Inside a rover's turning digging tube, soil passes from a steel blade at the mouth to a screw conveyor. This liner is the first length of that screw. Datum: the mouth, z inward; angles from one of the coupler's screws.

- Tube: 47 mm bore, 108 mm long. Three screw points, 3.5 mm across and 120° apart at z = 100, reach 1 mm into the bore.
- Next liner, at z = 108: 46.6 mm outside, 44.2 mm bore, 10 mm core; right-handed flight, 2 mm thick, 27 mm pitch, crossing the joint at 180°. Notches 4 mm deep at 30°, 130° and 290°, 20.6, 14.6 and 14.6 mm wide.
- Blade: welded into the tube; covers 250° to 340°. The plane of its inner face meets the axis at z = 13.6 and slopes to the mouth; the face itself ends 1 mm short of 340°, at z = 13.3. The liner must not touch it.
- Soil may push with 60 N along the axis.
- Five a year; replaced when worn.

Sleeve, flight and core form one closed shape that no simple tool could release, and only five are needed, so it is printed in PA12. It slides out when worn.

The section continues its neighbour: 46.6 mm outside, 1.2 mm sleeve, 2 mm flight at 27 mm pitch round a 10 mm core. Three dogs, one wider than the others, enter the notches, so it mates one way only.

At the mouth everything before z = 11 is cut away, and the blade's quarter is cleared to z = 13.9, at least 0.3 mm behind the steel. The flight starts behind the blade with its face 0.6 mm below the plane of the blade's. The steel ends at z = 13.3, so with the liner centred on its screws soil steps down from steel to nylon by about 0.2 mm at the sleeve and under 0.1 mm at the core. The screws' holes let the liner slide 0.2 mm inward, and at the core the nylon then stands about 0.15 mm proud: file 0.3 mm off the flight's leading edge there.

The three screws hold it in the tube, in 3.9 mm holes. Their points end 0.4 mm short of the sleeve's bore, so they do not stand in the soil's way. At 60 N each bears 20 N on 3.5 x 0.8 mm, about 7 MPa.

CAD program (CadQuery, mm):

```python
"""Intake flight. It begins behind the blade, which shields its leading edge and stands clear of it: the coupler's screws alone key it."""

import cadquery as cq

EDGE_BREAK = 0.3
TUBE_D = 50
FLIGHT_PITCH, FLIGHT_TURNS, FLIGHT_T, FLIGHT_CORE_D = 27, 4, 2, 10  # the core keeps each pocket's soil from spilling back on the climb
FLIGHT_ANGLE, FLIGHT_NOSE = 180, 0.6  # where the flight crosses a section's end, clear of dogs and screws, and how thick it ends
SECTION_L = FLIGHT_PITCH * FLIGHT_TURNS
SLEEVE_D, SLEEVE_T, SLEEVE_HOLE = 46.6, 1.2, 3.9
DOGS, DOG_L, DOG_PLAY = [(30, 20), (130, 14), (290, 14)], 4, 0.3  # angle and width: two sections mate one way only
BLADE_TURN, BLADE_STEP, BLADE_ROOM = 160, 0.6, 0.3  # where the flight takes over, from the mouth; how far under the blade's face; more room for the weld's error
COUPLER_SCREW_X = 8
COUPLER_SCREWS = 3
ORIGIN, Z_AXIS = (0, 0, 0), (0, 0, 1)


def dog_block(angle, width, z):
    """A block across the sleeve's wall, as high as a dog."""
    return (
        cq.Workplane("XY")
        .box(10, width, DOG_L, centered=(True, True, False))
        .translate((SLEEVE_D / 2, 0, z))
        .rotate(ORIGIN, Z_AXIS, angle)
    )


SCREW_ANGLES = [360 * k / COUPLER_SCREWS for k in range(COUPLER_SCREWS)]  # of the coupler's screws
HANDOVER_Z = FLIGHT_PITCH * BLADE_TURN / 360  # from the mouth to the flight's leading edge
BLADE_Z = HANDOVER_Z + FLIGHT_T / 2 + BLADE_STEP


def flight_section(dogs, row=None):
    """A liner with a smooth bore: a right-handed flight between sleeve and core. Its notches are for the dogs of a section before; here they are cut away with the rest of the mouth's end.
    Only a section under a coupler has a row of holes, which the points of the screws fill."""
    length, root, lap = SECTION_L - DOG_PLAY, FLIGHT_CORE_D / 2 - 1, FLIGHT_T / 2 - FLIGHT_NOSE
    flight_r = (SLEEVE_D - SLEEVE_T) / 2

    helix = cq.Wire.makeHelix(FLIGHT_PITCH, FLIGHT_PITCH, SLEEVE_D / 3)
    one_turn = (
        cq.Workplane("XZ")
        .moveTo((root + flight_r) / 2, 0)
        .rect(flight_r - root, FLIGHT_T)
        .sweep(helix, isFrenet=True)
        .rotate(ORIGIN, Z_AXIS, FLIGHT_ANGLE)
    )
    turns = [one_turn.translate((0, 0, k * FLIGHT_PITCH)).val() for k in range(-1, FLIGHT_TURNS + 1)]
    screw = (
        cq.Workplane("XY")
        .newObject(turns)
        .combine()
        .intersect(cq.Workplane("XY").circle(TUBE_D).extrude(length))
    )
    # blunts the ends, which lap the next section's
    blunt = cq.Workplane("XY").box(TUBE_D, TUBE_D, FLIGHT_T, centered=False)
    screw = screw.cut(
        blunt.translate((0, -TUBE_D, 0))
        .rotate(ORIGIN, Z_AXIS, FLIGHT_ANGLE - lap * 360 / FLIGHT_PITCH)
    ).cut(
        blunt.translate((0, 0, length - FLIGHT_T))
        .rotate(ORIGIN, Z_AXIS, FLIGHT_ANGLE + (lap - DOG_PLAY) * 360 / FLIGHT_PITCH)
    )

    section = (
        cq.Workplane("XY")
        .circle(SLEEVE_D / 2)
        .extrude(length + DOG_L)
        .edges("%CIRCLE")
        .chamfer(EDGE_BREAK)
        .cut(cq.Workplane("XY").circle(SLEEVE_D / 2 - SLEEVE_T).extrude(length + DOG_L))
    )
    between_dogs = cq.Workplane("XY", origin=(0, 0, length)).circle(TUBE_D).extrude(DOG_L)
    for angle, width in dogs:
        between_dogs = between_dogs.cut(dog_block(angle, width, length))
    section = section.cut(between_dogs)
    for angle, width in DOGS:
        section = section.cut(dog_block(angle, width + 2 * DOG_PLAY, 0))
    if row:
        screw_hole = cq.Workplane("YZ", origin=(0, 0, row)).circle(SLEEVE_HOLE / 2).extrude(TUBE_D)
        for angle in SCREW_ANGLES:
            section = section.cut(screw_hole.rotate(ORIGIN, Z_AXIS, angle))

    core = cq.Workplane("XY").circle(FLIGHT_CORE_D / 2).extrude(length)
    return section.union(screw).union(core)


blade_space = (
    cq.Workplane("XY")
    .box(TUBE_D, TUBE_D, BLADE_Z + BLADE_ROOM, centered=False)
    .translate((-2 * BLADE_ROOM, BLADE_ROOM - TUBE_D, 0))
    .rotate(ORIGIN, Z_AXIS, FLIGHT_ANGLE + BLADE_TURN)
)

result = (
    flight_section(DOGS, SECTION_L - COUPLER_SCREW_X)
    .cut(cq.Workplane("XY").circle(TUBE_D).extrude(HANDOVER_Z - FLIGHT_T / 2, both=True))
    .cut(blade_space)
)
```
